Each drive wheel of our mower turns on a fixed 15 mm axle. The axle lies in a half-round saddle above it, and your part closes the joint from below. It must stop the axle from turning and from sliding out.

Measure from the middle of the joint. The axle has a flat on its underside, 6.3 mm below its centre, 41.4 mm long between two shoulders and centred on the joint. Four M5 screws pass upward at 20 mm to either side of the axle and 10 mm to either end of the middle. The saddle's feet end 6.0 mm below the axle's centre.

The motor's reaction reaches 12 N m. A bump adds 190 N upward at the wheel, 95 mm outboard of the joint; the saddle bears on the axle as far as 31 mm outboard. Mud and water reach it. 120,000 a year.

The flat is 8.1 mm wide, so 12 N m can only be held if the axle is pressed with about 12 / 0.00407 = 2,950 N. That makes this a stiff plate across four screws.

It is stamped from 5 mm S355, 61 x 41 mm, with 5.5 mm holes. With the force at one edge of the flat, the plate bends between its screws by 2,950 × 15.9 × 24.1 / 40 = 28 N m. Its section of 41 × 5² / 6 = 171 mm³ then sees about 165 MPa, under half of yield. The bump tips the axle about the saddle's end and adds 190 × 64 / 51.5 = 236 N, which it can bear.

The 41 mm width drops between the flat's shoulders with 0.4 mm of play, so the plate also holds the axle endwise. It stays 0.3 mm clear of the saddle's feet, and all the screws' force goes into the flat. So each screw is tightened to only 1 N m above the drag of its locking patch. That gives about 1 / (0.2 × 0.005) = 1,000 N a screw and 4,000 N in all, which bends the plate by at most 4,000 × 40 / 4 = 40 N m: 234 MPa, two thirds of yield. A usual 4 N m for M5 would press four times as hard and bend the plate for good. A plain blank with round holes needs one die. It is tumbled to take off the burr, then zinc-plated.

CAD program (FreeCAD, mm):

```python
"""Axle clamp. Its origin is the middle of its underside, 11.3 below the axle's centre; its upper face meets the flat, and y runs along the axle.
SADDLE_BOLTS and CLAMP_Y count y from the mower's middle, 143 inboard of the joint's."""

import FreeCAD as App
import Part
from FreeCAD import Vector

SADDLE_BOLTS = [(x, y) for x in (-20, 20) for y in (133, 153)]
CLAMP_T, CLAMP_Y = 5, (122.5, 163.5)
CLAMP_HOLES = [(x, y - sum(CLAMP_Y) / 2) for x, y in SADDLE_BOLTS]
CLAMP_SIZE, CLAMP_HOLE = (61, CLAMP_Y[1] - CLAMP_Y[0], 5), 5.5

length, width, radius = CLAMP_SIZE
plate = Part.makeBox(length, width, CLAMP_T, Vector(-length / 2, -width / 2, 0))
corners = [e for e in plate.Edges if abs(e.CenterOfMass.z - CLAMP_T / 2) < 0.01]
plate = plate.makeFillet(radius, corners)

holes = [Part.makeCylinder(CLAMP_HOLE / 2, CLAMP_T + 2, Vector(x, y, -1)) for x, y in CLAMP_HOLES]
result = plate.cut(holes)
Part.show(result)
```
